Each of the two rods of a neck support ends in this part, which joins the rod to a webbing band that pulls on it with 34 N. Measured from where the rod enters, the rod is 6 mm round and goes in 32 mm, and its last 14 mm are a 4.8 mm square, set at 45 degrees to the plane in which the rod curves; the left and right parts must face a quarter turn apart. The band lies 5 mm from the rod's axis under a clamp 22 mm wide and 32 mm high, held by two thread-forming screws of 2.9 × 13 mm, 12.8 mm apart and 17.5 mm up, of which 2.8 mm is taken up by clamp and band. Sweat and rain reach it, and the yearly need is 3,000.

The square lets one part serve both sides: turned by 90 degrees it fits again. One mould then makes all 3,000, in PA6-GF30, which is stiff and takes thread-forming screws.

The block is 35 mm high and 20 mm wide, so it backs the clamp's whole height. The socket is 6.2 mm wide at its closed end and opens by half a degree toward the mouth, which leaves room for glue. Its square is 4.9 mm across, so the rod is clocked before the glue sets. Above it stand 3 mm of solid top.

The pilots are 2.4 mm wide and 13 mm deep, and the screws hold over about 10 mm. They pass on either side of the socket with about 2 mm of wall between.

Four hollows from the inner face and a slot beside the socket keep the walls even. The outer face rises to a low ridge, with its corners bevelled.

The part in build123d (millimetres):

```python
"""End block."""

import math
from build123d import *

ROD_D = 6
ROD_CHAMFER, RAMP = 0.5, 20  # RAMP: the slope on which a flat runs out
SQUARE, SQUARE_L = 4.8, 14  # the square tip clocks the end block
SOCKET_D, SQUARE_PLAY = 6.2, 0.1  # for the bond line, at the floor of the end block
DRAFT = 1
FINE_DRAFT = 0.5
ROOT_R = 0.5
LEAD_IN = 0.7
LEAD_IN_ANGLE = 30
BLOCK_H, BLOCK_W, BLOCK_IN, BLOCK_OUT, BLOCK_RIDGE, BLOCK_FACET = 35, 20, -5, 9.5, 11, 3
BLOCK_R = 1
SOCKET_L = 32
SLOT_T, SLOT_L, SLOT_X, SLOT_R = 3.4, 6.4, 6.4, 1.4  # slot and hollows keep the block's walls even
HOLLOW_W, HOLLOW_L, HOLLOW_DEEP, HOLLOW_Z = 3.2, 10, 11, 10
PAD_SCREW_Y = 6.4
PAD_SCREW_D = 2.9
PAD_PILOT_D = 2.4
PAD_PILOT_L = 13


def tan(degrees):
    return math.tan(math.radians(degrees))


def square_cut(across):
    """What four flats take off a round tip that ends at z = SOCKET_L. They taper, so the square seats as it goes home."""
    start, root = SOCKET_L - SQUARE_L, across / 2 + SQUARE_L * tan(FINE_DRAFT)
    with BuildPart() as cut:
        with BuildSketch(*(Plane(Rot(Z=turn) * Plane.XZ.location) for turn in range(0, 360, 90))):
            Polygon((root, start), (ROD_D, start - (ROD_D - root) / tan(RAMP)), (ROD_D, SOCKET_L + 1), (across / 2 - tan(FINE_DRAFT), SOCKET_L + 1), align=None)
        extrude(amount=ROD_D, both=True)
    return cut.part


PAD_SCREWS = [(y, BLOCK_H / 2) for y in (-PAD_SCREW_Y, PAD_SCREW_Y)]


def block_hollows():
    """What is cored from the block's inner face, and what from its foot."""
    with BuildPart() as inside:
        with BuildSketch(Plane.YZ.offset(BLOCK_IN)), Locations((0, BLOCK_H / 2)), GridLocations(2 * PAD_SCREW_Y, 2 * HOLLOW_Z, 2, 2):
            RectangleRounded(HOLLOW_W, HOLLOW_L, BLOCK_R)
        extrude(amount=HOLLOW_DEEP, taper=DRAFT)
        fillet(inside.edges().group_by(Axis.X)[-1], ROOT_R)
        with BuildSketch(Plane.YZ.offset(BLOCK_IN)), Locations(*PAD_SCREWS):
            Circle(PAD_PILOT_D / 2)
        extrude(amount=PAD_PILOT_L, taper=FINE_DRAFT)
        with BuildSketch(Plane.YZ.offset(BLOCK_IN)), Locations(*PAD_SCREWS):
            Circle(PAD_SCREW_D / 2)
        extrude(amount=LEAD_IN, taper=LEAD_IN_ANGLE)
    square, mouth = square_cut(SQUARE + SQUARE_PLAY), SOCKET_D / 2 + SOCKET_L * tan(FINE_DRAFT)
    with BuildPart() as below:
        with BuildSketch(Plane.XZ):
            rim = [(mouth + ROD_CHAMFER, -1), (mouth + ROD_CHAMFER, 0), (mouth, 2 * ROD_CHAMFER)]
            Polygon((0, -1), *rim, (SOCKET_D / 2, SOCKET_L), (0, SOCKET_L), align=None)
        revolve(axis=Axis.Z)
        add(square, mode=Mode.SUBTRACT)
        with BuildSketch(Plane.XY.offset(-1)), Locations((SLOT_X, 0)):
            RectangleRounded(SLOT_T, SLOT_L, SLOT_R)
        extrude(amount=SOCKET_L + 1, taper=FINE_DRAFT)
    return inside.part, below.part


hollows = block_hollows()
with BuildPart() as block:
    with BuildSketch(Plane.YZ.offset(BLOCK_IN)), Locations((0, BLOCK_H / 2)):
        Rectangle(BLOCK_W, BLOCK_H)
    extrude(amount=BLOCK_RIDGE - BLOCK_IN + 1, taper=DRAFT)
    with BuildSketch(Plane.XZ):
        Polygon((BLOCK_IN, 0), (BLOCK_OUT, 0), (BLOCK_RIDGE, BLOCK_H / 2), (BLOCK_OUT, BLOCK_H), (BLOCK_IN, BLOCK_H), align=None)
    extrude(amount=BLOCK_W, both=True, mode=Mode.INTERSECT)
    chamfer([edge for edge in block.edges() if edge.center().X > BLOCK_OUT and abs(edge.center().Y) > BLOCK_W / 3], BLOCK_FACET)
    fillet([edge for edge in block.edges() if abs(edge.center().Z - BLOCK_H / 2) > BLOCK_H / 2 - 1 and edge.center().X > BLOCK_IN + 1], BLOCK_R)
    for hollow in hollows:
        add(hollow, mode=Mode.SUBTRACT)

result = block.part
```
